- Closes the space under a high-voltage cable compartment against the ground, so that the compartment is open only through its cable glands.
- Datum: inner face of the base's front beam (y = 0), underside of the floor (z = 0), middle gland (x = 0).
- Three glands enter through the beam at x −165, 0 and 165, z −131, in openings of 115 mm.
- The cables, 30 mm thick, bend upward at R 370 and leave through a floor opening from x −204 to 356 and y 140 to 380.
- Keep clear of control-cable nuts from x 373 on, a cross beam at y 432 and the ground at z −244.
- It carries no load. Splash, damp and dirt from below; water that gets in must run out.
- One per station, 150 stations a year.

This is a tray that must surround both the glands and the floor opening, and miss what lies around them. I fold it from 3 mm S235, laser-cut, with floor, two sides and a back. The open front is welded to the beam and the open top to the floor. The corners are welded shut too, so the glands remain the way in.

It is 600 mm wide. On one side its inner face passes the last gland opening by 10 mm; on the other it stops 9 mm before the control-cable nuts. At 390 mm long it reaches past the floor opening, which ends at 380, and leaves 42 mm to the cross beam. The depth of 220 mm keeps it 24 mm off the ground, with 28 mm under the gland openings.

A 5 mm hole in the bottom drains it. That is also an opening toward the ground, so its effect on dust and spray has to be tested.

The model, in OpenSCAD:

```openscad
// Cable box. x = 0 is the middle of the box, which lies 64 mm from the middle gland,
// toward the control-cable nuts; y = 0 is the beam's inner face, z = 0 the floor's underside.

$fn = 96;

BOTH = [-1, 1];
CABLE_BOX = [600, 390, 220];
CABLE_BOX_T = 3;

width = CABLE_BOX[0];
length = CABLE_BOX[1];
depth = CABLE_BOX[2];
t = CABLE_BOX_T;
eps = 0.01;

// Points of an arc about c, from angle a to angle b.
function arc(c, r, a, b, n = $fn / 4) =
    [for (i = [0:n]) let (w = a + (b - a) * i / n) c + r * [cos(w), sin(w)]];

// Floor and side walls; the inside radius of the bends is one thickness.
module side_section() {
    x = width / 2 - 2 * t;
    z = 2 * t - depth;
    polygon(concat(
        [[-width / 2, 0]],
        arc([-x, z], 2 * t, 180, 270),
        arc([x, z], 2 * t, 270, 360),
        [[width / 2, 0], [width / 2 - t, 0]],
        arc([x, z], t, 360, 270),
        arc([-x, z], t, 270, 180),
        [[t - width / 2, 0]]
    ));
}

// Floor and end wall, with the same bend.
module end_section() {
    c = [length - 2 * t, 2 * t - depth];
    polygon(concat(
        [[0, -depth]],
        arc(c, 2 * t, 270, 360),
        [[length, 0], [length - t, 0]],
        arc(c, t, 360, 270),
        [[0, t - depth]]
    ));
}

module cable_box() {
    difference() {
        union() {
            translate([0, length - 2 * t, 0])
                rotate([90, 0, 0])
                    linear_extrude(length - 2 * t)
                        side_section();
            rotate([90, 0, 90])
                linear_extrude(width - 4 * t, center = true)
                    end_section();

            // end wall, out to the side walls
            translate([-(width - 2 * t - 1) / 2, length - t, 2 * t - depth])
                cube([width - 2 * t - 1, t, depth - 2 * t]);

            // side walls, on to the end wall
            for (s = BOTH)
                translate([s * (width - t) / 2 - t / 2, 0, 2 * t - depth])
                    cube([t, length - t, depth - 2 * t]);
        }
        translate([0, length / 2, -depth - eps])
            cylinder(d = 5, h = t + 2 * eps); // drain
    }
}

cable_box();
```
